The first gear of a servo's train sits on the motor's 1.5 mm plain shaft and must never slip or come off. Measure heights from the motor's front face.

It drives a 49-tooth brass wheel: module 0.3, 20 degree pressure angle, profile shift -0.4, axis 8.85 mm away, teeth from 2.0 to 3.0 mm. The stage ratio is 4.9. The motor's boss ends at 0.8 mm, the shaft at 3.4 mm, and a fixed roof lies at 3.7 mm. Around the pinion there is a bore of about 5 mm, open toward the wheel.

It runs at up to 16,000 rpm, lightly greased, and carries 4.9 mN m at worst. We build 300,000 a year.

A ratio of 4.9 against 49 teeth means 10 teeth. Unshifted, so few teeth would be undercut, and the root would be only 2.25 mm across. The shift of +0.4, which matches the wheel's, almost removes the undercut and widens the root to 2.49 mm. That leaves 0.5 mm of steel around the bore.

The load is small: 4.9 mN m at a radius of 1.5 mm is 3.3 N. Free-cutting steel is enough without hardening, and it turns, reams and hobs quickly.

The bore is reamed to 1.48 mm, a 0.02 mm press on the shaft, so no screw or flat is needed. The pinion is 2 mm long. Placed flush with the shaft's end it covers heights 1.4 to 3.4 mm, which passes the wheel's teeth on both sides and clears both boss and roof.

The part in CadQuery (millimetres):

```python
"""Motor pinion. Its lower end is at z = 0, which lies 1.4 mm above the motor's front face."""

from math import acos, cos, pi, radians, sin, tan
import cadquery as cq

STAGE_A = (0.3, 10, 49, 0.4)
PRESSURE_ANGLE = 20
THINNING = 0.012


def pinion_of(stage):
    return stage[0], stage[1], stage[3]


def tip_radius(module, teeth, shift):
    return module * (teeth / 2 + shift + 1)


MOTOR_PINION = 2
MOTOR_PRESS = 0.02
MOTOR_SHAFT = 1.5


def level(z):
    return cq.Workplane("XY", origin=(0, 0, z))


def polar(radius, angle):
    return radius * cos(angle), radius * sin(angle)


def gear_outline(z, module, teeth, shift, thinning=THINNING):
    """Involute teeth at height z, the first one on +x."""
    pitch, pressure = module * teeth / 2, radians(PRESSURE_ANGLE)
    base, root, tip = pitch * cos(pressure), pitch + module * (shift - 1.25), tip_radius(module, teeth, shift)
    foot, thick = max(root, base), module * (pi / 2 + 2 * shift * tan(pressure)) - thinning
    flank = [(r, thick / (2 * pitch) + tan(pressure) - pressure - tan(acos(base / r)) + acos(base / r)) for r in (foot, (foot + tip) / 2, tip)]
    step, heel, land = 2 * pi / teeth, flank[0][1], flank[2][1]
    plan = level(z).moveTo(*polar(root, -heel))
    for i in range(teeth):
        mid = i * step
        rise = [polar(r, mid - half) for r, half in flank]
        fall = [polar(r, mid + half) for r, half in reversed(flank)]
        if foot > root:
            plan = plan.lineTo(*rise[0])
        plan = (
            plan.threePointArc(rise[1], rise[2])
            .threePointArc(polar(tip, mid), polar(tip, mid + land))
            .threePointArc(fall[1], fall[2])
        )
        if foot > root:
            plan = plan.lineTo(*polar(root, mid + heel))
        plan = plan.threePointArc(polar(root, mid + step / 2), polar(root, mid + step - heel))
    return plan.close()


result = (
    gear_outline(0, *pinion_of(STAGE_A))
    .extrude(MOTOR_PINION)
    .faces(">Z")
    .workplane(origin=(0, 0, MOTOR_PINION))
    .hole(MOTOR_SHAFT - MOTOR_PRESS)
)
```
